A large sheet hatch is held open by a gas spring at each side. This part joins one spring to the hatch and spreads its push.

Datum: the axis of the spring's eye. The hatch's flat back lies 54.5 away from it. Three 20 mm square tubes are welded across that back and end in line, at the plane where your part stands; their middles are 71 toward the hinge from the datum, then 267 and 605 away from it. The eye turns on a shoulder screw, 8 mm shoulder and M6 thread 11 long, with the eye's middle 6 mm off your part's face.

The spring pushes with up to 650 N, and its direction turns as the hatch opens. 400 a year.

A thin hatch would buckle if the spring pushed on one spot, so I make the lug a rib that ties all three tube ends together. It is 696 mm long, from the outer edge of the first tube to that of the last, and 20 mm deep like the tubes. It is welded to their ends.

At the eye a 24 mm wide ear rises from the rib, with 6 mm radii at its foot. The plate is 12 mm S235, because the shoulder screw's 11 mm of thread must fit in it; the M6 hole is tapped right through.

A push along the rib bends the ear's root with 650 x 34.5 / 1152 = 19 MPa. One square to the hatch bends it sideways, by the eye's offset, with 650 x 12 / 576 = 14 MPa. Laser cutting gives the whole outline in one step, and the lug is powder coated with the hatch.

The part in build123d (millimetres):

```python
"""Strut lug."""

from build123d import *

NX = (-1, 0, 0)
CUT = Mode.SUBTRACT


def pair(half, centre=0):
    return (centre - half, centre + half)


def row(count, step, centre=0):
    return [centre + step * (k - (count - 1) / 2) for k in range(count)]


LEAF_Z = (-1.5, 0.5)
STIFFENER = 20
UPPER_STIFFENERS = row(3, 338, 397)
STRUT_MOVING = (130, 55)
STRUT_PLATE = 12


def rods(places, way, d, length, mode=Mode.ADD):
    with Locations(*[Plane(p, z_dir=way) for p in places]):
        Cylinder(d / 2, length, align=(Align.CENTER, Align.CENTER, Align.MIN), mode=mode)


def holes(places, way, d, depth):
    rods(places, way, d, depth, CUT)


def prism(plane, outline, length):
    """The outline's corners are (u, v), or (u, v, radius)."""
    with BuildPart() as bar:
        with BuildSketch(plane.offset(length[0])) as section:
            Polygon(*[corner[:2] for corner in outline], align=None)
            for u, v, r in (corner for corner in outline if len(corner) == 3):
                fillet(section.vertices().sort_by_distance((u, v))[0], r)
        extrude(amount=length[1] - length[0], dir=plane.z_dir)
    return bar.part


def strut_plate(outline):
    with BuildPart() as plate:
        add(prism(Plane.YZ, outline, pair(STRUT_PLATE / 2)))
        holes([(STRUT_PLATE / 2, 0, 0)], NX, 6, STRUT_PLATE)
    return plate.part


top, low = UPPER_STIFFENERS[0] - STIFFENER / 2 - STRUT_MOVING[0], UPPER_STIFFENERS[-1] + STIFFENER / 2 - STRUT_MOVING[0]
seat = LEAF_Z[1] - STRUT_MOVING[1]
back = seat + STIFFENER

result = strut_plate([(top, seat), (low, seat), (low, back), (12, back, 6), (12, 10, 6), (-12, 10, 6), (-12, back, 6), (top, back)])
```
